- Lets the light of a 3 mm lamp out through the underside of a toy quadcopter's arm, so that the pilot sees which way it faces.
- The window in the arm is a slot with round ends, 10.2 × 3.6 mm, through a skin about 2 mm thick at its middle. A flat seat surrounds it inside.
- The lens drops in from inside, before the lamp. Afterwards the lamp lies 1.1 mm above the seat at one end of the window, and a finger of the upper shell ends 1.05 mm above it at the other.
- No load beyond its own weight and light knocks from below. Indoor use.
- It should be seen from the side as well as from below.
- Four to a craft, 800,000 a year; no glue and no screws on the line.

With the lamp and the shell's finger already above the seat, a brim is all the fastening that the lens needs. I make the brim 0.95 mm thick, so it has 0.1 to 0.15 mm of play under them, and 0.5 mm wide all round, so it can't fall through the window.

The body below the brim is 10 × 3.4 mm, 0.1 mm free on each side. It is 2.8 mm deep and so stands about 0.8 mm out of the skin, where it catches the eye from the side. Its lower edge is rounded to 1.2 mm.

A solid block would cool slowly and sink, so I hollow it from above and leave about 0.95 mm of wall and floor. Clear polystyrene is enough, since nothing loads the part, and it is cheap. The injection mould parts under the brim and is gated at the brim's end, which the arm hides.

The model, in FreeCAD:

```python
"""Lens. z = 0 under its brim"""

import math

import FreeCAD as App
import Part
from FreeCAD import Vector

WALL = 0.95
LENS_L = 10
LENS_W = 3.4
LENS_DEPTH = 2.8
LENS_BRIM = 0.5


def slot(length, width, z=0):
    """Wire of a slot along x, length over its round ends"""
    r = width / 2
    c = length / 2 - r
    return Part.Wire([
        Part.LineSegment(Vector(-c, -r, z), Vector(c, -r, z)).toShape(),
        Part.Arc(Vector(c, -r, z), Vector(c + r, 0, z), Vector(c, r, z)).toShape(),
        Part.LineSegment(Vector(c, r, z), Vector(-c, r, z)).toShape(),
        Part.Arc(Vector(-c, r, z), Vector(-c - r, 0, z), Vector(-c, -r, z)).toShape(),
    ])


def lens_hollow():
    length = LENS_L - 2 * WALL
    width = LENS_W - 2 * WALL
    inset = LENS_DEPTH * math.tan(math.radians(3))
    top = slot(length, width, WALL)
    bottom = slot(length - 2 * inset, width - 2 * inset, WALL - LENS_DEPTH)
    return Part.makeLoft([bottom, top], True, True)


lens = Part.Face(slot(LENS_L, LENS_W)).extrude(Vector(0, 0, -LENS_DEPTH))
bottom_edges = [e for e in lens.Edges if abs(e.CenterOfMass.z + LENS_DEPTH) < 1e-4]
lens = lens.makeFillet(1.2, bottom_edges)
brim = Part.Face(slot(LENS_L + 2 * LENS_BRIM, LENS_W + 2 * LENS_BRIM)).extrude(Vector(0, 0, WALL))
lens = lens.fuse(brim).removeSplitter()
lens = lens.cut(lens_hollow())

result = lens
Part.show(result)
```
